A robot's turntable ends its turn by pushing a sliding steel dog along a slot in a cast-iron deck. This part keeps the dog down in its slot.

Datum: middle of the slot, on the deck's machined seat; Y runs along the slot.

- Seat: 120 x 510 mm with corners of 40 mm. Slot: 61 x 464 mm. The iron can be tapped 24 mm deep.
- Dog: a shoe 60 mm wide and 110 long, its top 1 mm below the seat; above it a neck 42 mm wide and 110 long. Its middle travels 144 mm each way.
- A sleeve on the neck starts 34 mm above the seat, and a turning ring passes 36 mm above it.
- In an overrun the shoe's rear end lifts with 120 kN, between Y = 17 and 89 mm on either side.
- Indoors, dusty. 600 a year.

The 120 kN lift decides this plate. It is laser-cut from 20 mm S355 to the outline of the seat, then drilled and painted.

The slot is 44 mm wide, 1 mm clear of the neck on each side, so the plate overlaps the shoe by 8 mm a side. It is 424 mm long; the neck's ends reach 199 mm from the middle, and the slot's 212.

Sixteen M12 screws stand 42 mm either side of the centre line, at Y = 20, 60, 100 and 220 mm. The close rows lie where the shoe lifts, so four screws share the load. The shoe lifts 16 mm inside them and the plate's edge bears on the seat 18 mm outside, which pries: 30 kN × (16 + 18) / 18 gives about 57 kN each, and more on the pair nearest the shoe's end. The screws must be class 12.9, with a proof load of 82 kN; class 8.8 has only 49 kN. Each side bends over about 16 mm: 60 kN × 16 mm on an 80 mm strip, less two holes, gives about 270 MPa, below yield.

Plate and screw heads together stand 32 mm high, under both the sleeve and the ring.

The model, in FreeCAD:

```python
"""Stop cover."""

import FreeCAD as App
import Part
from FreeCAD import Vector

CLEARANCE = {3: 3.4, 4: 4.5, 5: 5.5, 6: 6.6, 8: 9, 10: 11, 12: 13.5, 16: 17.5, 20: 22}  # ISO 273
DOG_TRAVEL = 72
DOG_LENGTH = 110
DOG_PLAY = 1
DOG_SHOE = (60, 55)
DOG_NECK = (42, 90)
CRUSH_D = 40
CRUSH_LENGTH = 110
CRUSH_SEAT = 5
STOP_SLOT = (DOG_SHOE[0] + DOG_PLAY, DOG_LENGTH + 2 * (DOG_TRAVEL + CRUSH_LENGTH - CRUSH_SEAT), 10.5)  # width, length, corner
STOP_BOSS = (120, 510, 40)
STOP_COVER, STOP_SCREWS, STOP_ROWS = 20, 42, (20, 60, 100, 220)  # the shoe's tail lifts the cover with 120 kN, between four M12


def drilled(places, thread, depth):
    """Clearance holes."""
    return [Part.makeCylinder(CLEARANCE[thread] / 2, depth + 2, at - Vector(0, 0, 1)) for at in places]


def corners(x, y, z=0):
    return [Vector(a * x, b * y, z) for a in (1, -1) for b in (1, -1)]


STOP_COVER_SCREWS = [at for y in STOP_ROWS for at in corners(STOP_SCREWS, y)]


def oblong(x, y, radius, z0, z1):
    """A block about Z with rounded upright edges."""
    block = Part.makeBox(x, y, z1 - z0, Vector(-x / 2, -y / 2, z0))
    upright = [e for e in block.Edges if e.BoundBox.ZLength > (z1 - z0) / 2]
    return block.makeFillet(radius, upright)


plate = oblong(*STOP_BOSS, 0, STOP_COVER)
window = oblong(DOG_NECK[0] + 2 * DOG_PLAY, STOP_SLOT[1] - CRUSH_D, 6, -1, STOP_COVER + 1)
STOP_COVER_HOLES = drilled(STOP_COVER_SCREWS, 12, STOP_COVER)

result = plate.cut([window] + STOP_COVER_HOLES)
Part.show(result)
```
